Six screws hold a robot's arm to its shoulder, and they sit at the front of a metal yoke. We need the cover that hides them and comes off when the arm has to.

From the shoulder's centre: the yoke's flat front lies 63.5 mm ahead, with a round head of 66 mm. Lower down it bends back to 36 mm ahead, where two M3 threads face forward, 20 mm to each side and 126 mm below. A rear cover is already in place. Its edge runs 58 mm ahead down to 66 mm below the centre, then slopes back to 35.5 mm ahead at 111 mm below, and on straight down. A ring, 98 mm across, turns beneath with its top 133 mm below. A round cap of 80 mm is to be glued on over the shoulder axis.

Only touch and knocks load it. 40 a year, painted; no moulds.

To free the arm, a fitter should undo two screws and lift one piece forward. So this cover is a shallow dish that holds everything ahead of the rear cover's edge, and both screws enter from the front, in sunk bosses at the lower end.

The front is flat, 66 mm ahead of the centre. With a 2 mm wall that leaves 0.5 mm over the yoke, as slim as it gets. A recess 0.6 mm deep and 80.4 mm wide centres the cap for gluing.

From a round top of 104 mm the skin narrows to 98 mm at the bottom, to match the ring, and stops 1 mm above it so the arm can twist.

The upper end has no screw. If pressed, it rests on the yoke. That is the price of a clean front. Double curvature at 40 a year without a mould means printing in PA12 powder.

CAD program (build123d, mm):

```python
"""Upper arm yoke front cover."""

import math
from bisect import bisect
from collections import namedtuple
from functools import cache
from itertools import accumulate
from build123d import *

YAW_DROP = 100  # hip centre to the seam of the hip yaw axis
A3_DROP = 135
ELBOW_OFFSET = 10
A5_DROP = 85
SHOULDER_FACE, SHOULDER_ROOT = 44, 62
ELBOW_FACE = 41
HIP_FACE, HIP_ROOT = 50, 71
Screw = namedtuple("Screw", "pitch hole head bore key")
METRIC = {3: Screw(0.5, 3.4, 5.5, 6, 2.5), 4: Screw(0.7, 4.5, 7, 7.6, 3), 5: Screw(0.8, 5.5, 8.5, 9.5, 4), 6: Screw(1, 6.6, 10, 11, 5)}
Rear = namedtuple("Rear", "name journal bearing_d bearing_w shaft_bore tube tube_bore posts brake_d brake_h post_h ring_d ring_t fast_d board_d plug_r plate_h cable lead_pitch lead_hole leads bush anvil")
SMALL = Rear("S", 15, 24, 5, 12, 11, 9, 42, 54, 9, 12, 22, 2.5, 30, 56, 22, 5.5, 4, 8.2, 1.15, 2.8, 4.8, 22)
LARGE = Rear("L", 25, 37, 7, 20, 19, 16, 60, 76, 12, 15, 32, 3, 44, 80, 32, 6.5, 5, 12, 2.15, 4.2, 6.4, 34)
Drive = namedtuple("Drive", "size ratio d pcd screw screw_len pilot ring flange out_d out_pcd out_screw out_len disc pin motor_d stack motor_len gap_d rotor_bore rim rear")
D14 = Drive(14, 100, 64, 56, 3, 30, 48, 6, 19, 40, 30, 3, 12, 7, 2.5, 50, 8, 16, 35, 26, 1.6, SMALL)
D17 = Drive(17, 100, 74, 66, 3, 30, 58, 7, 21, 50, 38, 4, 16, 8, 2.5, 60, 10, 19, 43, 33, 1.8, SMALL)
D25 = Drive(25, 100, 94, 84, 4, 40, 74, 9, 27, 66, 52, 5, 16, 9, 3.5, 76, 10, 20, 55, 44, 2, LARGE)
D32 = Drive(32, 80, 114, 102, 5, 40, 90, 10, 27, 82, 66, 6, 20, 9, 3.5, 85, 18, 29, 63, 51, 2.2, LARGE)
RUN_GAP = 1
Yoke = namedtuple("Yoke", "upper face inner outer lower drop offset half waist bend knee back front screw_z side_screw parting")
UPPER_ARM_YOKE = Yoke(D25, SHOULDER_FACE, 55, 63.5, D17, A3_DROP, 0, 28, 66, 66, 118, 25, 36, 126, (30, 113), (66, 111))
FOREARM_LINK = Yoke(D17, ELBOW_FACE, 47.5, 55, D14, A5_DROP, ELBOW_OFFSET, 18, 52, 57, 74, 20, 36, 81, (27, 74), (57, 72))
HIP_LINK = Yoke(D32, HIP_FACE, 61, 73.5, D25, YAW_DROP, 0, 34, 60, 68, 88, 33, 50, 95, (42, 87), (84, 84))
HIP_CUP_NOSE = 118
SHOULDER_CUP_D = 102
UPPER_LUG = 66
ELBOW_LUG = 57.5
HIP_LUG = 76
CAPS = {"Shoulder": 80, "Elbow": 66, "Wrist": 46, "Hip": 78, "Knee": 62, "Ankle": 58}
CAP_SINK = 0.6
WALL = 2
SEAM = 0.3
BOSS_D = 9
BOSS_FLOOR = 2.5
SHOULDER_NECK = 50
SHOULDER_INWARD = 30
HIP_R = 60
HIP_NECK = 56
HIP_INWARD = 20
ELBOW_R = 48
UPPER_YOKE = [(52, -52, 52, -72, -12, 3.4), (-10, -52, 52, -72, -4, 3.4), (-50, -51, 51, -71, 26, 3.3), (-85, -50, 50, -64, 46, 2.7), (-112, -49.5, 49.5, -54, 49.5, 2.2), (-132, -49, 49, -50, 49, 2.1)]
FOREARM_YOKE = [(47, -47, 47, -61, -15, 3.4), (-8, -46, 47, -61, -8, 3.4), (-34, -33, 48, -61, 22, 3.4), (-52, -25, 50, -62, 38, 3.3), (-68, -28, 52, -54, 42, 2.5), (-84, -32, 52, -45, 42, 2.2)]
HIP_YOKE = [(60, -60, 60, -82, -10, 3.6), (-8, -60, 60, -82, 0, 3.6), (-45, -54, 54, -82, 40, 4.1), (-72, -52, 52, -81, 58, 3.7), (-99, -52, 52, -66, 62, 2.6)]


def outline(points):
    """A flat face through corners (u, v) or (u, v, radius); a negative radius is a chamfer."""
    corners = []
    for before, p, after in zip([points[-1], *points], points, [*points[1:], points[0]]):
        at = Vector(p[:2])
        corners += [at - (Vector(q[:2]) - at).normalized() * p[2] for q in (before, after)] if len(p) > 2 and p[2] < 0 else [at]
    return rounded(Face(Wire.make_polygon(corners)), [p for p in points if len(p) > 2 and p[2] > 0])


def rounded(face, corners):
    """The face with the corner nearest each (u, v, radius) rounded."""
    face = face.face()
    for u, v, radius in corners:
        face = face.fillet_2d(radius, [min(face.vertices(), key=lambda corner: math.hypot(corner.X - u, corner.Y - v))])
    return face if face.normal_at().Z > 0 else -face


def prism(face, axis, a, b):
    """A face drawn as seen along the axis (x: y and z; y: x and z; z: x and y), from a to b."""
    plane = {"x": Plane.YZ.offset(min(a, b)), "y": Plane.XZ.offset(-max(a, b)), "z": Plane.XY.offset(min(a, b))}[axis]
    return Solid.extrude(plane * face.face(), plane.z_dir * abs(b - a))


def block(x0, x1, y0, y1, z0, z1):
    return Solid.make_box(x1 - x0, y1 - y0, z1 - z0, Plane((x0, y0, z0)))


def rod(d, start, way, length):
    return Solid.make_cylinder(d / 2, length, Plane(start, z_dir=way))


def turned(points, plane=Plane.XY):
    """The solid that an outline (radius, height) sweeps round the plane's z axis."""
    return plane * Solid.revolve(Plane.XZ * outline(points), 360, Axis.Z)


def largest(shape):
    return max(shape.solids(), key=lambda solid: solid.volume)


def section(z, x0, x1, y0, y1, n):
    """A superellipse across z."""
    turns = [math.radians(36 + k) for k in range(361)]
    full = lambda t: math.copysign(abs(t) ** (2 / n), t)
    fine = [Vector((x0 + x1) / 2 + (x1 - x0) / 2 * full(math.cos(t)), (y0 + y1) / 2 + (y1 - y0) / 2 * full(math.sin(t)), z) for t in turns]
    run = [0, *accumulate((b - a).length for a, b in zip(fine, fine[1:]))]
    spots = [(bisect(run, s := run[-1] * k / 20) - 1, s) for k in range(20)]
    points = [fine[i] + (fine[i + 1] - fine[i]) * ((s - run[i]) / (run[i + 1] - run[i])) for i, s in spots]
    return Wire([Edge.make_spline(points, periodic=True, parameters=list(range(21)))])


def barrel_end(row, depth):
    """Rows that close a skin over this depth, round as seen from the front."""
    z, x0, x1, y0, y1, n = row
    x, y = (x0 + x1) / 2, (y0 + y1) / 2
    shares = [(f, 1 - 1.3 * (1 - f) ** 4) for f in (0.14, 0.25, 0.4, 0.55, 0.7, 0.82, 0.91, 0.97, 1)]
    return [(z + depth * (1 - math.sqrt(1 - f * f)), x + (x0 - x) * f, x + (x1 - x) * f, y + (y0 - y) * g, y + (y1 - y) * g, n) for f, g in shares]


def even(rows, count):
    """Rows at even steps, on curves that pass through the given ones and never overshoot them."""
    steps = [math.hypot(b[0] - a[0], max(abs(v - u) for u, v in zip(a[1:4], b[1:4]))) for a, b in zip(rows, rows[1:])]
    rates = [[(v - u) / h for u, v in zip(a, b)] for a, b, h in zip(rows, rows[1:], steps)]
    slopes = [rates[0], *([2 * p * q / (p + q) if p * q > 0 else 0 for p, q in zip(a, b)] for a, b in zip(rates, rates[1:])), rates[-1]]
    out = []
    for i in range(count):
        s, k = i * sum(steps) / (count - 1), 0
        while k < len(steps) - 1 and s > steps[k]:
            s, k = s - steps[k], k + 1
        t, h = s / steps[k], steps[k]
        out.append([(1 + 2 * t) * (1 - t) ** 2 * a + t * (1 - t) ** 2 * h * p + t * t * (3 - 2 * t) * b + t * t * (t - 1) * h * q for a, b, p, q in zip(rows[k], rows[k + 1], slopes[k], slopes[k + 1])])
    return out


def flowing(rows, wall=0, top=0, bottom=0):
    """A smooth solid through rows; with a wall, the room inside it. top, bottom: the radius of a round end; any other end stays open."""
    near = [(rows[max(k - 1, 0)], rows[min(k + 1, len(rows) - 1)]) for k in range(len(rows))]
    rows = [(r[0], *(r[i] + wall * math.hypot(1, (b[i] - a[i]) / (b[0] - a[0])) * (1 if i % 2 else -1) for i in range(1, 5)), r[5]) for r, (a, b) in zip(rows, near)]
    first = (rows[0][0] + (-wall if top else wall / 2), *rows[0][1:])
    last = (rows[-1][0] + (wall if bottom else -wall / 2), *rows[-1][1:])
    rows = (barrel_end(first, wall - top) if top else [first]) + rows[1:-1] + (barrel_end(last, bottom - wall)[::-1] if bottom else [last])
    return Solid.make_loft([section(*r) for r in even(rows, 18 if top or bottom else 12)])


def swept_housing(d, start, inward, wall):
    """Where the pitch drive's housing lies, seen from a left and from a right limb that is rolled fully inward."""
    ways = [Vector(side, 0, -math.tan(math.radians(inward))).normalized() for side in (-1, 1)]
    return [rod(d + 2 * (RUN_GAP + wall), way * start, way, 99) for way in ways]


def upper_yoke_skin(wall=0):
    sweep, inner = math.hypot(SHOULDER_ROOT, SHOULDER_NECK) + 5 + wall, -SHOULDER_NECK - 2.5 - wall
    scoop = Solid.make_sphere(sweep, Plane.XZ) & block(-99, 99, inner, 99, -99, 99)
    housing = swept_housing(SHOULDER_CUP_D, SHOULDER_ROOT - 9, SHOULDER_INWARD, wall)
    return largest(flowing(UPPER_YOKE, wall, top=52).cut(scoop).cut(*housing).cut(block(-99, 99, inner, 99, -30, 99), block(-99, 99, -99, -UPPER_LUG + wall, -99, 99)))


def forearm_yoke_skin(wall=0):
    scoop = block(-99, 99, -ELBOW_FACE - 4.2 - wall, 99, -ELBOW_R - 2.5 - wall, 99)
    return flowing(FOREARM_YOKE, wall, top=47).cut(scoop, block(-99, 99, -99, -ELBOW_LUG + wall, -99, 99))


def hip_yoke_skin(wall=0):
    ridge, fall = -HIP_R - 2 - wall, 99 * math.tan(math.radians(HIP_INWARD))
    scoop = prism(outline([(-99, ridge - fall), (0, ridge + 0.5, 12), (99, ridge - fall), (99, 99), (-99, 99)]), "y", -HIP_NECK - 2.5 - wall, 99)
    return flowing(HIP_YOKE, wall, top=60).cut(scoop, block(-99, 99, -99, -HIP_LUG + wall, -99, 99)).cut(*swept_housing(HIP_CUP_NOSE, HIP_ROOT - 3 - wall, HIP_INWARD, wall))


X = Vector(1, 0, 0)
Y = Vector(0, 1, 0)


def yoke_screws(y):
    front = [((y.offset + side * (y.half - 8), -y.front, -y.screw_z), -Y) for side in (-1, 1)]
    return front + [((y.offset + side * y.half, -y.side_screw[0], -y.side_screw[1]), side * X) for side in (-1, 1)]


def shell(skin, screws, holes=(), pads=(), wall=WALL):
    """A skin made hollow, with a boss and a sunk hole at each screw; pads stay solid, and holes are cut last."""
    bosses = [rod(BOSS_D, at, way, 150) for at, way, *_ in screws]
    sinks = [turned([(0, -1), (METRIC[3].hole / 2, -1), (METRIC[3].hole / 2, BOSS_FLOOR), (3.2, BOSS_FLOOR), (3.2, 150), (0, 150)], Plane(at, z_dir=way)) for at, way, *_ in screws]
    hollow = skin().cut(skin(wall).cut(*bosses, *pads))
    return hollow.cut(*sinks, *holes)


def half(whole, front, parting=((0, 2000), (0, -2000)), post=None):
    """What lies before or behind the parting, a line of (y, z) from the top down. post: a screw whose boss reaches from the rear half across the parting."""
    way = -1 if front else 1
    line = [(y + way * SEAM / 2, z + way * SEAM / 2) for y, z in parting]
    region = prism(outline([*line, (way * 300, line[-1][1]), (way * 300, line[0][1])]), "x", -300, 300)
    with BuildPart() as cover:
        add(largest(whole & (region.fuse(rod(BOSS_D + 1, Vector(post[0]) - Y, Y, 20)) if post and not front else region)))
    return cover.part


def hub_hole(d, at, way, length):
    return rod(d.out_d, at, way, length)


def cap_seat(name, front):
    return rod(CAPS[name] + 0.4, (0, -front + CAP_SINK, 0), -Y, 5)


YOKE_SKINS = {UPPER_ARM_YOKE: (upper_yoke_skin, "Shoulder", UPPER_LUG), FOREARM_LINK: (forearm_yoke_skin, "Elbow", ELBOW_LUG), HIP_LINK: (hip_yoke_skin, "Hip", HIP_LUG)}


@cache
def yoke_shell(y):
    skin, cap, front = YOKE_SKINS[y]
    relief = [block(-y.half - 0.5, y.half + 0.5, -y.inner - 0.5, -y.back - 6, -y.waist - 18, -y.waist + 2)] if y is HIP_LINK else []  # the yoke's gusset
    under = outline([(-99, -y.drop), (-y.front - RUN_GAP, -y.drop), (-y.front - RUN_GAP, -y.knee - WALL), (-y.outer, -y.parting[0]), (-99, -y.parting[0])])
    chin = [prism(under, "x", -99, 99)] if y is HIP_LINK else []  # solid where the skin draws in under the yoke
    return shell(skin, yoke_screws(y), [hub_hole(y.upper, (0, -y.inner, 0), Y, 20), cap_seat(cap, front), *relief], chin)


y = UPPER_ARM_YOKE
front = True

lug, foot = -y.inner - 3, -y.side_screw[0] - BOSS_D / 2 - 1

result = half(yoke_shell(y), front, [(lug, 99), (lug, -y.parting[0]), (foot, -y.parting[1]), (foot, -199)])
```
